Each chamber of our dryer slides out on a base plate like a drawer. When it is 450 mm out, its rear end wants to lift. This rail stops it, one on each side of both chambers: 600 a year.

It spans 631 mm between a front and a rear post. The posts reach from 190.5 to 220.5 mm from the cabinet's middle. The base plate's upright lip, 3 mm thick with its outer face at 188 mm, runs 1 mm below the rail. Taking all 50 kg at the bowl's centre, each lip lifts with 50 × 9.81 × 239 / 234 / 2 = 250 N, 208 mm behind the front post.

On the left, a 10 mm upright lock rod turns in both rails, 199 mm from the middle and 38 mm behind the front post. Its lever lies on the upper one. It needs a stop 10 mm outboard of the rod's axis, and its 4 mm pin must catch 25 mm ahead of and behind the rod. Leaks may wet everything.

Two jobs meet here: a flat surface over the lip, and an upright face that stops the lock's lever. An angle gives both, so I saw it from 304 angle, 30 × 30 × 3, and weld it between the posts.

The flat leg reaches inward past the whole thickness of the lip. The upright leg stiffens it. The lift bends the rail by 250 × 208 × 423 / 631 = 35 N m, roughly 50 MPa in plain bending with a modulus of 680 mm³.

The rod's hole is 10.5 mm, 13 mm from the angle's outer corner. That puts the upright leg's inner face 10 mm from the rod's axis, where the lever's tip meets it both ways. Two 4.5 mm holes, 25 mm to either side, take the pin at the ends of the half turn. Rolled angle has a root radius of about 5 mm, which the model leaves out. The lever would ride up on it and stop its pin short of both holes, so before welding I mill the root square for 80 mm from the end next to the rod's hole.

Only two of the four rails need the rod's hole, and one of them the pin's. All get them, so that a single part, turned end for end, fits left and right.

The model, in OpenSCAD:

```openscad
// Hold down rail. An angle between two posts, which keeps a drawer from tipping when it is drawn out. On the left, the drawer lock turns in its large hole,
// and the lock's pin drops into one of the small ones.
// The rail stands on end here: x runs inward from its outer corner, y up, and z along it, from the rear post on the left and from the front post on the right.

$fn = 96;

DEPTH = 711;
PANEL_T = 12;
SKIN_T = 8;
TUBE = 30;
BACK_Y = DEPTH - SKIN_T;
POST_Y = [PANEL_T + TUBE / 2, BACK_Y - TUBE / 2];
MID_Y = (POST_Y[0] + POST_Y[1]) / 2;
SIDE_LENGTH = POST_Y[1] - POST_Y[0] - TUBE;
HOLD_DOWN = [30, 3];
HOLD_DOWN_X = 212;
LOCK_AT = [-199, 80];
LOCK_D = 10;
LOCK_PLAY = 0.5;
LOCK_LEVER = 25;
INDEX_HOLE = 4.5;
eps = 0.01;

leg = HOLD_DOWN[0];
t = HOLD_DOWN[1];
x = HOLD_DOWN_X + LOCK_AT[0];
z = MID_Y + SIDE_LENGTH / 2 - LOCK_AT[1];

// Holes through a wall of the given depth, along +y, which is up in the cabinet.
module drill(points, d, depth) {
    for (p = points)
        translate(p)
            rotate([-90, 0, 0])
                translate([0, 0, -eps])
                    cylinder(d = d, h = depth + 2 * eps);
}

module rail() {
    difference() {
        linear_extrude(SIDE_LENGTH)
            polygon([[0, 0], [leg, 0], [leg, t], [t, t], [t, leg], [0, leg]]);
        drill([[x, 0, z]], LOCK_D + LOCK_PLAY, t);
        drill([for (s = [-1, 1]) [x, 0, z + s * LOCK_LEVER]], INDEX_HOLE, t);
    }
}

rail();
```
